When an owner lifts the brush roller out of our cleaning robot, the bearing at its free end should come along, so that hair can be pulled off the pin. Design the carrier for that bearing.

It lies in a chassis pocket that is open downward. Depth zero is a plane 0.4 mm outside the pocket's mouth, on the roller's side. The pocket is at least 13.3 mm wide, its back wall stands at a depth of 7.5, and its roof is 6.5 mm above the roller's axis. A removable guard supports the carrier from below, 6.5 mm under the axis.

The bush is sintered bronze, 3 × 8 × 4 mm, its face at depth zero. The 3 mm pin passes through it to a depth of 5.0. The roller turns at 1,200 rpm and can load the bush with 8.3 N. The carrier must not turn with the pin. One per robot, 60,000 robots a year.

A square block does most of the work. At 13 × 13 mm it fills the height between roof and guard, cannot turn, and still drops freely from the pocket. It is 7.2 long, and its corners are rounded to 2.5.

The bush is pressed into a 7.96 mm seat, 4 deep, with a chamfered mouth. About 2.5 mm of plastic surrounds it at the thinnest, which carries the press fit. Behind it a 5 mm recess runs to a depth of 5.7, so the pin's end stays 0.7 mm clear. The far end is closed by 1.5 mm, which keeps dust out from behind.

The load is light: 8.3 / (3 × 4) = 0.7 MPa in the bush, and less in the block. The press fit asks more: it stretches the plastic round the seat by 0.04 / 7.96 = 0.5%, which in ABS is roughly 10 MPa at first, and part of it stays for good. Oil from the sintered bush wets the same wall, and ABS under lasting tension can crack in oil. So the block must be moulded in acetal, which the oil does not harm, in a cavity cut for acetal's greater shrinkage. Moulding gives seat, recess and closed end in one straight draw, with a slight taper toward the closed end.

The model, in build123d:

```python
"""Bearing cap. Lies in the chassis pocket and carries the roller's bush; z is the depth."""

import math
from build123d import *

DRAFT, LEAD = 1, 0.3  # LEAD: the chamfer at the mouth of a fit
TALL_DRAFT = 0.55  # upright walls lean for the mould
CAP_X = (94, 101.2)
CAP_W = 13


def tan(degrees):
    return math.tan(math.radians(degrees))


def flat(points, radius=0):
    """An outline through corners (x, y) or (x, y, radius)."""
    if sum(a[0] * b[1] - a[1] * b[0] for a, b in zip(points, [*points[1:], points[0]])) < 0:
        points = points[::-1]
    with BuildSketch() as sketch:
        Polygon(*[p[:2] for p in points], align=None)
        for x, y, *own in points:
            if corner := (own or [radius])[0]:
                fillet(sketch.vertices().sort_by_distance((x, y, 0))[0], corner)
    return sketch.face()


def oblong(x0, x1, y0, y1, radius=0):
    return flat([(x0, y0), (x1, y0), (x1, y1), (x0, y1)], radius)


def patch(at, wide, long, radius=0):
    return oblong(at[0] - wide / 2, at[0] + wide / 2, at[1] - long / 2, at[1] + long / 2, radius)


def prism(section, z0, z1, draft=DRAFT):
    """The section at z0, narrowing by the draft toward z1."""
    face = section if section.normal_at().Z > 0 else -section
    way = Vector(0, 0, abs(z1 - z0))
    solid = (Solid.extrude_taper(face, way, draft) if draft else Solid.extrude(face, way)).solid()
    return Pos(0, 0, z0) * (solid if z1 > z0 else solid.mirror(Plane.XY))


def peg(d, z0, z1, at=(0, 0), draft=DRAFT):
    """A round of diameter d at z0, narrowing by the draft toward z1."""
    plane, high = Plane((*at, z0), x_dir=(0.6, 0.8, 0), z_dir=(0, 0, z1 - z0)), abs(z1 - z0)
    return Solid.make_cone(d / 2, d / 2 - high * tan(draft), high, plane) if draft else Solid.make_cylinder(d / 2, high, plane)


def bore(d, mouth, floor, at=(0, 0), lead=LEAD):
    """A seat without draft, chamfered at its mouth."""
    return spun([(0, mouth), (d / 2 + lead, mouth), (d / 2, mouth + math.copysign(lead, floor - mouth)), (d / 2, floor), (0, floor)], at)


def spun(profile, at=(0, 0), start=90, arc=360):
    """The profile (r, z) or (r, z, radius) revolved about an upright axis."""
    return Pos(*at) * Rot(0, 0, start) * Solid.revolve(Plane.XZ * flat(profile), arc, Axis.Z)


def cut(*shapes):
    add(list(shapes), mode=Mode.SUBTRACT)


long = CAP_X[1] - CAP_X[0]
with BuildPart() as cap:
    add(prism(patch((0, 0), CAP_W, CAP_W, 2.5), 0, long, TALL_DRAFT))
    cut(bore(7.96, 0, 4), peg(5, 3, long - 1.5))

result = cap.part
```
